The top of a small indoor tracked vehicle closes the hull and serves as a clear deck, at least 100 x 45 mm, for a 100 g payload. Its owner removes it to reach the battery, and may lean on it with 100 N near the middle. Heights are from the ground, lengths from the hull's middle. It meets the tub at 26 mm, on a 145 x 61 mm outline with 2.4 mm walls. The inner 1 mm of the tub's wall rises 2 mm as a lip along the sides and nose, starting 52 mm behind the middle with a ramp. The tail wall has an 11 mm wide V-groove, 1.5 mm deep, at 23 mm height. Two M3 threads stand 26.5 mm ahead, 13.25 mm each side, with their tops at 35 mm. Parts and leads inside reach 36.2 mm, and the vehicle may be 50 mm high. Ten a year.

A clear deck rules out raised fasteners, so two countersunk M3 screws hold the lid ahead of the middle and a hook holds its tail. The hook's barb reaches 1.2 mm into the tail wall. Both its flanks slope at 45 degrees, so it prints without support. A rebate fits over the tub's lip with 0.3 mm of play, and its ramp slides the lid back onto the hook as it comes down.

It is PLA, printed top down: the deck takes the bed's smooth finish, and the end facets, at 34 degrees to the bed, may need some support. The flat is 120 x 52.6 mm. With 2.4 mm of thickness, and 60 mm of length sharing the hand's load over a 56 mm span, the stress is about 24 MPa, half of what PLA stands. Posts 9 mm across reach down to the tub's threads, so the screws clamp solid plastic and don't pull the deck inward.

CAD program (build123d, mm):

```python
"""Lid."""

from build123d import *

HULL_L, HULL_W = 145, 61
FLAT_L = 120  # flat top of the lid
TOP_Z, NOSE_HIGH, SEAM_Z, NOSE_LOW = 41.5, 33, 26, 15
LID_CHAMFER = 4.2
SEAM_BREAK = 0.3  # edges of both shells at the seam
FLOOR_Z, FLOOR_L, FLOOR_CHAMFER = 8, 131, 1.5  # underside
WALL = 2.4
LIP_T, LIP_H, LIP_FROM, LIP_RAMP = 1, 2, -52, 1.5  # lip on the tub's sides and nose
PLAY, LEAD_IN = 0.3, 0.3  # between printed faces that push together
HOOK_W, HOOK_T, HOOK_Z, HOOK_BARB = 10, 2.4, 23, 1.5  # holds the lid's tail down
LID_SCREW_X, LID_SCREW_GAP = 26.5, 26.5
POST_D, POST_Z = 9, 35
LID_SCREW_HEAD = 5.6
LID_SCREW_LAND = 0.2
M3_HOLE = 3.4
INNER_Y = HULL_W / 2 - WALL
SIDES = (-1, 1)  # right, left
LID_SCREWS = [(LID_SCREW_X, side * LID_SCREW_GAP / 2) for side in SIDES]
UP = (Align.CENTER, Align.CENTER, Align.MIN)


def hull_body(inset=0):
    """The faceted hull as one solid, or the room that lies inset inside it."""
    half = [(FLOOR_L / 2, FLOOR_Z), (HULL_L / 2, NOSE_LOW), (HULL_L / 2, NOSE_HIGH), (FLAT_L / 2, TOP_Z)]
    with BuildPart() as hull:
        with BuildSketch(Plane.XZ):
            Polygon(*half, *[(-x, z) for x, z in reversed(half)], align=None)
        extrude(amount=HULL_W / 2, both=True)
        flanks = hull.faces().filter_by(Axis.Y).edges()
        chamfer([edge for edge in flanks if edge.center().Z > NOSE_HIGH], LID_CHAMFER)
        chamfer(hull.edges().filter_by(Axis.X).group_by(Axis.Z)[0], FLOOR_CHAMFER)
        if inset:
            offset(amount=-inset, kind=Kind.INTERSECTION)
    return hull.part


def shell_body(keep):
    """The hull above or below the seam, still solid, with its edge broken there."""
    hull = hull_body()
    with BuildPart() as shell:
        add(hull)
        split(bisect_by=Plane.XY.offset(SEAM_Z), keep=keep)
        chamfer([edge for edge in shell.edges() if abs(edge.center().Z - SEAM_Z) < 0.01], SEAM_BREAK)
    return shell.part


def barb(play=0):
    """Section of the barb on the lid's hook; with play, of its groove in the tub. Both flanks print at 45 degrees."""
    root = -HULL_L / 2 + WALL + PLAY
    tip, land = root - HOOK_BARB - play, 0.2 + play / 2
    rise = land + root - tip
    with BuildSketch(Plane.XZ) as section:
        Polygon((root, HOOK_Z - rise), (root, HOOK_Z + rise), (tip, HOOK_Z + land), (tip, HOOK_Z - land), align=None)
    return section.sketch


def lip_body(play=0):
    """The tub's lip; with play, the lid's rebate for it. Its rear ends are ramps, down which the lid slides back onto its hook."""
    with BuildPart() as lip:
        with BuildSketch(Plane.XY.offset(SEAM_Z)):
            Rectangle(HULL_L - 2 * (WALL - LIP_T - play), 2 * (INNER_Y + LIP_T + play))
            Rectangle(HULL_L - 2 * (WALL + play), 2 * (INNER_Y - play), mode=Mode.SUBTRACT)
        extrude(amount=LIP_H + play)
        if not play:
            chamfer(lip.edges().group_by(Axis.Z)[-1], LEAD_IN)
        split(bisect_by=Plane((LIP_FROM - play, 0, SEAM_Z), z_dir=(LIP_H, 0, -LIP_RAMP)))
    return lip.part


shell, room, mid_wall, rebate, tooth = shell_body(Keep.TOP), hull_body(WALL), hull_body(WALL / 2), lip_body(PLAY), barb()
with BuildPart() as lid:
    add(shell)
    add(room, mode=Mode.SUBTRACT)
    add(rebate, mode=Mode.SUBTRACT)

    # Hook at the tail
    with BuildPart():
        with Locations((-HULL_L / 2 + WALL, 0, SEAM_Z + PLAY)):
            Box(HOOK_T + PLAY, HOOK_W, TOP_Z - SEAM_Z, align=(Align.MIN, Align.CENTER, Align.MIN))
        with Locations((-HULL_L / 2 + WALL + PLAY, 0, HOOK_Z - 2)):
            Box(HOOK_T, HOOK_W, TOP_Z - HOOK_Z, align=(Align.MIN, Align.CENTER, Align.MIN))
        add(mid_wall, mode=Mode.INTERSECT)
    extrude(tooth, amount=HOOK_W / 2, both=True)

    with Locations(*[(x, y, POST_Z) for x, y in LID_SCREWS]):
        Cylinder(POST_D / 2, TOP_Z - WALL - POST_Z, align=UP)
    with Locations(*[(x, y, TOP_Z) for x, y in LID_SCREWS]):
        CounterSinkHole(M3_HOLE / 2, LID_SCREW_HEAD / 2 + LID_SCREW_LAND, TOP_Z - POST_Z, 90)

result = lid.part
```
